A coil weighing about 80 kg is lowered over a stepped steel core leg with a little play, and must then be fixed so that it cannot shift or hum. Design the strip that is driven down into the gap; eight go round each leg.

From the leg's axis, the coil's bore has a radius of 83 mm. Glass bands span the leg's steps and give flat seats 80.3 mm from the axis, at least 13 mm wide. There are five bands, each 25 mm wide and 0.75 mm thick, spread over 365 mm of height. The coil is 400 mm high. Resin bonds each strip to the top band and to the bore.

The strip enters from above and must not catch on the bands. Afterwards it stays in hot transformer oil, between live windings and earthed steel. We use 14,400 a year.

Between a band and the bore there are 2.7 mm at the middle of the seat, but the bore is round and a flat strip touches at its edges first. At 2.5 mm thick and 10 mm wide, the strip's outer edges lie 82.95 mm from the axis, so it fits the 83 mm bore with about 0.05 mm of play. That centres the coil but does not clamp it: the resin at the top band and at the bore must take up this play and keep the coil from shifting and humming. A 12 mm strip would already rub along both edges.

It is 400 mm long, as high as the coil, so it bears on all five bands.

The leading end is cut at 60 degrees on the side toward the leg. This bevel is 4.3 mm long and rides over the 0.75 mm edge of each band in turn.

Beech insulates, stands hot oil, and gives a little under the mallet. The strip has a plain section, so it is sawn from stock with one square and one mitred cut.

CAD program (CadQuery, mm):

```python
"""Limb stay."""

from math import radians, tan
import cadquery as cq

LIMB_H = 410
STAY_W = 10
STAY_T = 2.5
STAY_TIP = 60
YOKE_GAP = 5
COIL_H = LIMB_H - 2 * YOKE_GAP

STAY_TIP_L = STAY_T * tan(radians(STAY_TIP))


def make_limb_stay():
    """Its bevel rides over the edges of the bands.

    The origin is at mid-thickness of the lower end, not on the leg's axis; +x points away from the leg.
    """
    x = STAY_T / 2
    return (
        cq.Workplane("XZ")
        .polyline([(x, 0), (x, COIL_H), (-x, COIL_H), (-x, STAY_TIP_L)])
        .close()
        .extrude(STAY_W / 2, both=True)
    )


result = make_limb_stay()
```
